This is the rear half of a toy robot's hollow head, 100,000 a year. It closes the head, carries the loudspeaker and forms half of the neck.

Measure from the ears' axis, on the seam plane that faces the front half.
- Seam outline: about 71 mm wide, from 38 above to 35 below, with round ears reaching 42 to each side. The front half has a lip 1.5 high, set 1.2 in from the outside.
- Two 2.6 mm screws enter from behind, on the centre line, 32 above and 34 below. The front's bosses end 2 behind the seam.
- Loudspeaker: 28 across, centred 3.5 below the axis, sounding backwards, its rim 29.5 behind the seam. Its clamp lies 23 behind the seam and takes 2.2 mm screws at 19.8 to each side.
- Neck: it turns ±30° in a collar of 28.3 bore, from 38 to 42 below. Under the collar comes a 24 × 2 rubber ring, squeezed to 1.7 on a shelf 45.5 below, of 24.3 bore. Seven 1 mm wires pass through.

A child may lean on it with 50 N, straight down.

Everything here faces forwards or backwards or lies half in the seam, so the shell draws straight backwards from a two-plate mould with no slide. It is ABS, injection moulded, with a 2.3 mm wall.

A rebate 1.7 deep takes the front's 1.5 mm lip. The screw heads sink into 5.4 mm wells with 1.8 mm floors.

The loudspeaker drops into a ring of 28.3 mm bore and rests on a ledge about 1.6 mm wide. Three slots, about 2.2 mm wide and 7.7 apart, let the sound out behind it. Two bosses take the clamp.

The neck is half of a stepped tube. It is 32 mm across above the collar, so a child's push lands on that step. It is 28 in the collar, 32 at the flange that keeps the head from lifting out, and 24 inside the ring. A 20 mm bore passes the wires.

A raised band runs round the back from ear to ear. Behind the ears its lower edge is cut to a square 1.1 mm step, so that the mould has no knife edge there.

The model, in build123d:

```python
"""Head back."""

import math
from functools import cache
from build123d import *

HEAD_Z = 372  # the ears' axis, origin of the head's pieces
WALL = 2
THICK_WALL = 2.3  # the head's wall
DRAFT = 0.6
LIP = 1.5  # height of the lip along a seam
REACH = 44  # ribs and posts start this far from the seam, and the skin trims them
BACK = Plane.XZ  # the head's seam; its levels count toward the back
FRONT = Plane((0, 0, 0), x_dir=(-1, 0, 0), z_dir=(0, 1, 0))  # the same seam; its levels count toward the front
LEVEL = Plane.XY
SIDE = Plane.YZ  # the head's middle plane; its levels count toward the right ear
HEAD_OUTLINE = [(9, 38), (24, 33), (33.5, 20), (35.7, 8), (35.3, -8), (32.3, -24), (27, -33), (12, -35.3)]
HEAD_LEVELS = [(0, 1, 1), (14, 0.98, 0.98), (28, 0.8, 0.86), (35.5, 0.42, 0.56), (36, 0.12, 0.2)]  # level, shares of width and height
HEAD_BAND = [(14, 19.5), (27, 21.5), (40, 23), (40, -12), (35, -12), (29.5, 6), (18, 12.8)]
HEAD_BAND_STEP = [(-9, -14), (-10, -9), (-18.5, -2), (-23, 4), (-27, 8), (-40, 13), (-40, -14)]  # y, z: behind the ears it ends square
EAR = [(30, 28), (29, 37), (26, 37.6), (21, 40), (12, 41.6), (4, 42)]  # diameter, x
EAR_ROOM = [(25, 26), (24, 35.6), (19, 38.2), (11, 39.6), (4, 40)]
VISOR_OUTLINE = [(10, 28.5), (21.5, 27), (24.8, 19), (24.2, 0), (24, -20), (21.5, -27), (10, -28)]
BEZEL_W, BEZEL_H = 2.4, 0.6  # the rim round the visor
SCREW, SMALL_SCREW = 2.6, 2.2
PILOT = 0.82  # of the screw's diameter
WELL = 5.4
SEAT = 1.8  # a well's floor
HEAD_SCREWS = [(0, 32, 2), (0, -34, 2)]
NECK_RING = 24
NECK_D, NECK_JOURNAL, NECK_FLANGE = 32, 28, 32
COLLAR_Z = 330  # underside of the trunk's collar
FLANGE = 1.8
NECK_TOP = COLLAR_Z - HEAD_Z
NECK = [(NECK_D + 1, -26), (NECK_D, -37.6), (NECK_JOURNAL, -37.7), (NECK_JOURNAL, NECK_TOP), (NECK_FLANGE, NECK_TOP - 0.1),
        (NECK_FLANGE, NECK_TOP - FLANGE + 0.1),
        (NECK_RING, NECK_TOP - FLANGE), (NECK_RING, NECK_TOP - 5.2), (NECK_RING - 0.8, NECK_TOP - 5.6)]
NECK_ROOM = [(29, -24), (28, -35), (24, -36), (23, -41), (20, -43), (20, -50)]
VENTS = [(14, 4.2), (22, -3.5), (14, -11.2)]  # length, height
VENT_W = 2.2
SPEAKER_D = 28  # the bought loudspeaker
SPEAKER_Z, SPEAKER_LEVEL = -3.5, 29.5
CLAMP_X = 19.8
CLAMP_LEVEL = 23


def eased(line, soft, closed):
    """Poles of the parabolas that round a polyline's corners over soft mm, or wholly if soft is None."""
    poles, legs = [], list(zip(line, line[1:] + line[:closed]))
    for k, (a, b) in enumerate(legs):
        step = (b - a) * (min(soft / (b - a).length, 0.4) if soft else 0.5)
        start = a if k == 0 and not closed else a + step
        end = b if k == len(legs) - 1 and not closed else b - step
        poles += [start, (start + end) / 2, end, b] if soft else [start if k == 0 else end, b]
    return poles + poles[:1] if closed else poles[:-1]


def curve(poles):
    return Wire([Edge.make_bezier(*poles[k:k + 3]) for k in range(0, len(poles) - 2, 2)])


def lofted(sections, soft):
    """The solid through closed sections, rounded from one to the next."""
    columns = [eased(list(column), soft, False) for column in zip(*sections)]
    faces = [Face.make_bezier_surface([column[i:i + 3] for column in columns[j:j + 3]]) for i in range(0, len(columns[0]) - 2, 2)
             for j in range(0, len(columns) - 2, 2)]
    return Solid(Shell(faces + [Face(curve(sections[0])), Face(curve(sections[-1]))])).fix()


def inset(net, wall, closed):
    """A net of points moved inward by wall; its rows run anticlockwise about the way from one to the next."""
    def legs(line, k, closed):
        return [(line[(i + 1) % len(line)] - line[i]).normalized() for i in (k - 1, k) if closed or 0 <= i < len(line) - 1]

    def moved(i, j):
        normals = [a.cross(b).normalized() for a in legs(net[i], j, closed) for b in legs([row[j] for row in net], i, False)]
        mean = sum(normals, Vector()).normalized()
        return net[i][j] - mean * (wall * len(normals) / sum(mean.dot(n) for n in normals))

    return [[moved(i, j) for j in range(len(row))] for i, row in enumerate(net)]


def past(wall):
    """How far a body runs on past its seam: the room inside a shell also shapes the lip."""
    return LIP + 1 if wall >= WALL else 0.3 + wall / 5


def mirrored(half):
    return half + [(-u, v) for u, v in reversed(half)]


def winding(corners):
    """1 if a polygon runs anticlockwise, else -1."""
    return 1 if sum(a[0] * b[1] - a[1] * b[0] for a, b in zip(corners, corners[1:] + corners[:1])) > 0 else -1


def stack_sections(plane, side, levels, wall, soft):
    net = inset([[Vector(u, v, level) for u, v in points[::winding(levels[0][1])]] for level, points in levels], wall, True)
    for k, level in ((0, levels[0][0] - past(wall)), (-1, levels[-1][0] - wall)):
        net[k] = [Vector(p.X, p.Y, level) for p in net[k]]
    return [eased([plane.from_local_coords((p.X, p.Y, side * p.Z)) for p in row], soft, True) for row in net]


def stack(plane, side, levels, wall=0, soft=None):
    """A body through outlines that lie one above the other on that side of a seam; with wall, the room inside it."""
    return lofted(stack_sections(plane, side, levels, wall, soft), soft)


def stack_rim(plane, levels, wall, soft=None):
    """The stack's outline on the seam, wall further in."""
    return Face(curve([p - plane.z_dir * p.dot(plane.z_dir) for p in stack_sections(plane, 1, levels, wall, soft)[0]]))


def turned(plane, at, *steps):
    """A round body about the plane's normal through at: (diameter, level) from one end to the other."""
    profile = Wire.make_polygon([(0, 0, steps[0][1]), *((d / 2, 0, level) for d, level in steps), (0, 0, steps[-1][1])])
    return plane * Pos(*at) * Rot(Z=37) * Solid.revolve(Face(profile), 360, Axis.Z)


def post(plane, at, d, tip, root, draft=DRAFT):
    """A round post or hole, d across at its tip and wider by its draft toward its root."""
    return turned(plane, at, (d, tip), (d + 2 * abs(root - tip) * math.tan(math.radians(draft)), root))


def pilot(plane, at, mouth, end, screw=SCREW):
    """The hole in which a screw forms its thread, with a lead-in; it narrows by its draft."""
    way, narrow = math.copysign(1, end - mouth), 2 * abs(end - mouth) * math.tan(math.radians(DRAFT))
    return turned(plane, at, (screw + 0.2, mouth), (PILOT * screw, mouth + way * 0.4), (PILOT * screw - narrow, end))


def grown(corners, by):
    """A polygon with every side moved outward."""
    normals = [Vector(b[1] - a[1], a[0] - b[0]).normalized() * winding(corners) for a, b in zip(corners, corners[1:] + corners[:1])]
    return [tuple(Vector(*p) + (m + n) * (by / (1 + m.dot(n))))[:2] for p, m, n in zip(corners, normals[-1:] + normals, normals)]


def pad(plane, outline, root, tip, draft=DRAFT):
    """A prism on an outline (a sketch, or a polygon's corners), which narrows by its draft from root to tip."""
    face, high = Face(Wire.make_polygon(outline[::winding(outline)])) if isinstance(outline, list) else outline.faces()[0], abs(tip - root)
    prism = Solid.extrude_taper(face, (0, 0, high), draft) if draft else Solid.extrude(face, (0, 0, high))
    return plane.offset(root) * (prism if tip > root else prism.mirror(Plane.XY))


def round_pad(plane, corners, root, tip, soft=None, draft=DRAFT):
    """The same, with its corners rounded."""
    shrunk = grown(corners, -abs(tip - root) * math.tan(math.radians(draft)))
    return Solid.make_loft([curve(eased([plane.from_local_coords((*p, level)) for p in points], soft, True))
                            for points, level in ((corners, root), (shrunk, tip))], True)


def slot(a, b, wide):
    with BuildSketch() as outline:
        with Locations(Location(((a[0] + b[0]) / 2, (a[1] + b[1]) / 2), math.degrees(math.atan2(b[1] - a[1], b[0] - a[0])))):
            SlotCenterToCenter(math.dist(a, b), wide)
    return outline.sketch


def boss(plane, at, tip, root=REACH, screw=SCREW):
    """A post for a thread-forming screw, cored down to the wall."""
    return post(plane, at, screw + 2.8, tip, root) - pilot(plane, at, tip, root, screw)


def screw_posts(plane, side, head_side, screws):
    """On the side of the heads, the walls of their wells; on the other, the bosses."""
    return [post(plane, (u, v), WELL + 2.8, meet, side * REACH) if side == head_side else boss(plane, (u, v), meet, side * REACH)
            for u, v, meet in screws]


def wells(plane, side, screws, flare=1.2):
    """The wells that sink the heads, each with the hole in its floor."""
    return [turned(plane, (u, v), (SCREW + 0.3, meet - side * 0.3), (SCREW + 0.3, meet + side * SEAT), (WELL, meet + side * SEAT),
                   (WELL + flare, meet + side * 56)) for u, v, meet in screws]


def half_shell(seam, side, skin, rim, inside, lipped, pull=None, wall=WALL):
    """One half of a shell: its skin less its room, with what stands inside it, and a lip or the rebate for one."""
    own, other = (Keep.TOP, Keep.BOTTOM)[::side]
    pull = Vector(pull or seam.z_dir) * side
    with BuildPart() as room:
        add(skin(side, wall))
        add(inside, mode=Mode.SUBTRACT)
    with BuildPart() as shell:
        add(skin(side))
        split(bisect_by=seam, keep=own)
        if lipped:
            extrude(rim(wall / 2 + 0.05) - rim(wall + 0.6), LIP, -pull)
        else:
            extrude(rim(wall / 2) - rim(wall + 0.7), LIP + 0.2, pull, mode=Mode.SUBTRACT)
        add(room.part, mode=Mode.SUBTRACT)
        for solid in inside.solids():
            if min(side * seam.to_local_coords(v.center()).Z for v in solid.vertices()) < -0.2:
                add(solid.split(seam, other))  # what reaches into the other half
    return shell.part


HEAD_STACK = [(level, mirrored([(x * wide, z * high) for x, z in HEAD_OUTLINE])) for level, wide, high in HEAD_LEVELS]


@cache
def head_skin(side, wall=0):
    with BuildPart() as skin:
        add(stack(BACK, side, HEAD_STACK, wall))
        if not wall:  # the band that runs from ear to ear
            band = stack(BACK, side, HEAD_STACK, -1.1) & round_pad(BACK, mirrored(HEAD_BAND), -side, REACH if side > 0 else -12, 4)
            add(band - pad(SIDE, HEAD_BAND_STEP, -REACH, REACH, 0) if side > 0 else band)
        if not wall and side < 0:
            add(stack(BACK, side, HEAD_STACK, -BEZEL_H) & visor_prism(BEZEL_W))
        for way in (1, -1):
            add(turned(SIDE, (0, 0),
                       *[(d, way * x) for d, x in (EAR_ROOM if wall >= WALL else [(d - 2 * wall, x - wall) for d, x in EAR])]))
        add(turned(LEVEL, (0, 0), *(NECK_ROOM if wall >= WALL else [(d - 2 * wall, z) for d, z in NECK])))
    return skin.part


def head_rim(wall):
    return stack_rim(BACK, HEAD_STACK, wall)


def vents():
    return [pad(BACK, slot(((VENT_W - long) / 2, z), ((long - VENT_W) / 2, z), VENT_W + 0.2), 39, 31, 2) for long, z in VENTS]


def visor_prism(by):
    return round_pad(FRONT, grown(mirrored(VISOR_OUTLINE), by), 5, REACH)


with BuildPart() as inside:
    add(screw_posts(BACK, 1, 1, HEAD_SCREWS))
    add(post(BACK, (0, SPEAKER_Z), SPEAKER_D + 3, SPEAKER_LEVEL - 3, REACH))  # the speaker's seat
    add(turned(BACK, (0, SPEAKER_Z), (SPEAKER_D + 0.5, SPEAKER_LEVEL - 3), (SPEAKER_D + 0.3, SPEAKER_LEVEL),
               (SPEAKER_D - 3, SPEAKER_LEVEL), (SPEAKER_D - 3.5, REACH)), mode=Mode.SUBTRACT)
    add([boss(BACK, (x, SPEAKER_Z), CLAMP_LEVEL, screw=SMALL_SCREW) for x in (-CLAMP_X, CLAMP_X)])
with BuildPart() as shell:
    add(half_shell(BACK, 1, head_skin, head_rim, inside.part, False, wall=THICK_WALL))
    add(wells(BACK, 1, HEAD_SCREWS) + vents(), mode=Mode.SUBTRACT)

result = shell.part
```
